Each arm of our humanoid has two forks, at shoulder and elbow, and one bridge design should serve both. A fork holds a servo 108 mm long between two cheeks; allow 4 mm behind the servo.

Datum: the shoulder hub's axis, where it meets the bridge's outer face. The cheeks' inner faces lie at +58 and −54 mm. Their M3 holes are 6 mm from the outer face's plane, at 7 and 21 mm to each side, and 15 mm from it, at 21 mm to each side.

At the shoulder, the outer face sits on a hub with a 22 mm pilot, 2 mm high, and eight M3 screws on a 34 mm circle. At the elbow it sits on a servo's tail with four M3 threads on a 36 mm square. A shoulder hood also fastens to the upper long side with two M3 screws, 34 mm either way from the bridge's middle and 6 mm from the outer face.

Between the cheeks, a 42 mm radius drum turns about an axis 64 mm from the outer face and 34 mm to one side. Peak drive torque is 50.6 N m. Eight a year.

Two mountings on one face need not clash: the eight holes lie on a 17 mm radius and the servo's four at 25.5 mm. Both patterns therefore go into every bridge, together with the 22 mm pilot hole, and one part number covers shoulder and elbow.

The body is milled from 6061-T6, 112 × 54 mm and 12 mm thick. The cheeks need a second row of screws 15 mm in, which 12 mm cannot hold. So each end has a lug 14 mm long and 20 mm deep, with six M3 threads 10 mm deep in its end face. Between the lugs the bridge stays thin.

The lug's nearest corner is √(44² + 7²) = 44.6 mm from the drum's axis, which leaves 2.6 mm.

Two M3 threads in each long side take the hood. They are cut on both sides, so the same bridge fits the left and the right arm.

The part in build123d (millimetres):

```python
"""Arm bridge."""

import math
from collections import namedtuple
from build123d import *

PITCH = {3: 0.5, 4: 0.7, 5: 0.8, 6: 1.0, 8: 1.25}
CLEAR = {3: 3.4, 4: 4.5, 5: 5.5, 6: 6.6}
SINK = 2.24  # ISO 10642 head, in diameters
Servo = namedtuple("Servo", "side length nose horn proud circle screws pilot row columns corner")
LARGE = Servo(side=54, length=126, nose=34, horn=42, proud=3, circle=34, screws=8, pilot=22, row=18, columns=(40, 58, 76, 94, 112), corner=22)
MEDIUM = LARGE._replace(length=108, columns=LARGE.columns[:4])
HALF, ROW = LARGE.side / 2, LARGE.row
SIDE_THREAD = 7
HORN_THREAD = 10
HORN_FACE = 58  # inner face of the cheek on the servo's horn, from the hub's axis
LEAD_IN = 0.5
BRIDGE_T, LUG_H, LUG_L = 12, 20, 14
LUG_SCREWS = [(6, -21), (6, -7), (6, 7), (6, 21), (15, -21), (15, 21)]  # in from the bridge's outer face, across
DOWEL_SLIP = 4.02
DOWEL_ANGLE = 67.5
IDLER_GAP = 4
ARM_BACK = HORN_FACE - MEDIUM.length - IDLER_GAP
X = Vector(1, 0, 0)
Y = Vector(0, 1, 0)
Z = Vector(0, 0, 1)
DOWN = (Align.CENTER, Align.CENTER, Align.MAX)


def polar(r, degrees):
    return r * math.cos(math.radians(degrees)), r * math.sin(math.radians(degrees))


def square(half, z=0):
    return [(x, y, z) for x in (-half, half) for y in (-half, half)]


def horn_circle(servo=LARGE, z=0):
    return [(*polar(servo.circle / 2, 360 * k / servo.screws), z) for k in range(servo.screws)]


def horn_dowels(z=0):
    return [(*polar(LARGE.circle / 2, k * DOWEL_ANGLE), z) for k in (-1, 1)]


def block(x0, x1, y0, y1, z0, z1, mode=Mode.ADD):
    with Locations(((x0 + x1) / 2, (y0 + y1) / 2, (z0 + z1) / 2)):
        Box(abs(x1 - x0), abs(y1 - y0), abs(z1 - z0), mode=mode)


def on_face(spots, out):
    return Locations(*[Plane(origin=spot, z_dir=out) for spot in spots])


def bore(spots, out, d, depth):
    """Holes into the face that looks toward out."""
    with on_face(spots, out):
        Cylinder(d / 2, depth, align=DOWN, mode=Mode.SUBTRACT)


def flare(spots, out, d, wide):
    """A 90 degree countersink or lead-in."""
    with on_face(spots, out):
        Cone(d / 2, wide / 2, (wide - d) / 2, align=DOWN, mode=Mode.SUBTRACT)


def countersunk(spots, out, m, depth):
    bore(spots, out, CLEAR[m], depth)
    flare(spots, out, CLEAR[m], SINK * m + 0.1)


def tapped(spots, out, m, depth):
    """Blind threads, with the core hole three pitches deeper."""
    bore(spots, out, m, depth)
    bore(spots, out, m - PITCH[m], depth + 3 * PITCH[m])


def horn_holes(spot, out, across, depth, servo=LARGE, sunk=False, pinned=False):
    """A horn's screw circle, the H7 hole for its pilot, and the holes for its dowels."""
    face = Plane(origin=spot, x_dir=across, z_dir=out)
    spots = [face.from_local_coords(p) for p in horn_circle(servo)]
    if pinned:
        bore([face.from_local_coords(p) for p in horn_dowels()], out, DOWEL_SLIP, depth)
    countersunk(spots, out, 3, depth) if sunk else bore(spots, out, CLEAR[3], depth)
    bore([spot], out, servo.pilot, depth)
    flare([Vector(spot) - out * depth], -out, servo.pilot, servo.pilot + 2 * LEAD_IN)


def bridge_body(x0, x1, ends):
    """A fork's bridge: the outer face is z = 0, with a tapped lug at the ends named."""
    block(x0, x1, -HALF, HALF, -BRIDGE_T, 0)
    for k in ends:
        x = x1 if k > 0 else x0
        block(x, x - k * LUG_L, -HALF, HALF, -LUG_H, 0)
        tapped([(x, y, -back) for back, y in LUG_SCREWS], X * k, 3, HORN_THREAD)


HOOD_X, HOOD_SCREWS = (HORN_FACE + ARM_BACK) / 2, (-34, 34)

with BuildPart() as bridge:
    bridge_body(ARM_BACK, HORN_FACE, (-1, 1))
    horn_holes((0, 0, -BRIDGE_T), -Z, X, BRIDGE_T)
    bore(square(ROW), Z, CLEAR[3], BRIDGE_T)
    for k in (-1, 1):  # for the shoulder hood
        tapped([(HOOD_X + x, k * HALF, -BRIDGE_T / 2) for x in HOOD_SCREWS], Y * k, 3, SIDE_THREAD)

result = bridge.part
```
